- Conductor of an external-rotor induction motor: it fills the holes of the rotor core and joins them at both ends.
- Core: 25 mm thick, bore 67.6 mm, outside 91.88 mm, with 28 round holes of 3.8 mm on a 72.5 mm circle, turned 20° from end to end.
- Steel cup round it: bore 91 mm below the core and 92.1 mm above. Its floor is 19 mm below the core.
- Fixed coil ends inside: 63 mm across, reaching 15.5 mm past the core.
- Fixed skirt: 90 mm across outside, starting 11 mm above the core.
- Two poles, start torque 0.4 N m, up to 3,600 rpm; low slip is wanted.
- The foundry melts only aluminium A380.
- 20,000 a year.

Skewed bars can't be slid in, so the cage is die-cast straight through the stacked core, which forms the bars itself. Pure aluminium would conduct better, but the foundry has A380, and the motor pays for it with more slip.

What I can choose is the end rings. With two poles and 28 bars, a ring carries 1 / (2 sin 6.43°) = 4.5 times the current of one bar. A skewed bar has 10.1 mm² square to its run, so 45 mm² would match it. I give each ring 94 mm², yet the rings still add more resistance than the bars have. A bar is 28 mm long, which gives 28 / 10.1 = 2.8. A ring runs 8.8 mm from bar to bar, and loss goes with the square of the current, so two rings add 2 × 4.5² × 8.8 / 94 = 3.8 per bar, or 1.4 times as much. That costs slip too. If the slip proves too high, the lower ring can be made taller, for it has 9 mm of room above the cup's floor.

The rings are 10 mm high, from 68.4 to 89 mm at the core, and cover the bars fully. They clear the coil ends by 2.7 mm and the cup by at least 1 mm. The upper ring stops 1 mm short of the skirt. Both sides have 5 degrees of draft so that the die releases them.

The model, in build123d:

```python
"""Squirrel cage. Heights count from a level 41 mm below the core's underside."""

from math import radians, tan
from build123d import *

DRAFT = 3
STACK_Z, STACK_H = 41, 25  # 1.4 T in the teeth and both yokes at 200 V, 50 Hz
STACK_TOP = STACK_Z + STACK_H
BARS, BAR_D, BAR_CIRCLE = 28, 3.8, 72.5
SKEW = 20  # degrees that the bars turn over the stack, so that the motor doesn't crawl
END_RING_D, END_RING_BORE, END_RING_H = 89, 68.4, 10


def lean(height, angle=DRAFT):
    return height * tan(radians(angle))


def cage_bar():
    """Round in each sheet of the core, and skewed."""
    with BuildPart() as bar:
        with BuildLine():
            Helix(STACK_H * 360 / SKEW, STACK_H, BAR_CIRCLE / 2, center=(0, 0, STACK_Z))
        with BuildSketch(Pos(BAR_CIRCLE / 2, 0, STACK_Z)):
            Circle(BAR_D / 2)
        sweep(is_frenet=True)
    return bar.part


inner, outer, slope = END_RING_BORE / 2, END_RING_D / 2, lean(END_RING_H, 5)
with BuildPart() as cage:
    with BuildSketch(Plane.XZ):
        Polygon((inner, STACK_TOP), (outer, STACK_TOP), (outer - slope, STACK_TOP + END_RING_H),
                (inner + slope, STACK_TOP + END_RING_H), align=None)
    revolve()
    mirror(about=Plane.XY.offset(STACK_Z + STACK_H / 2))
    with PolarLocations(0, BARS):
        add(cage_bar())

result = cage.part
```
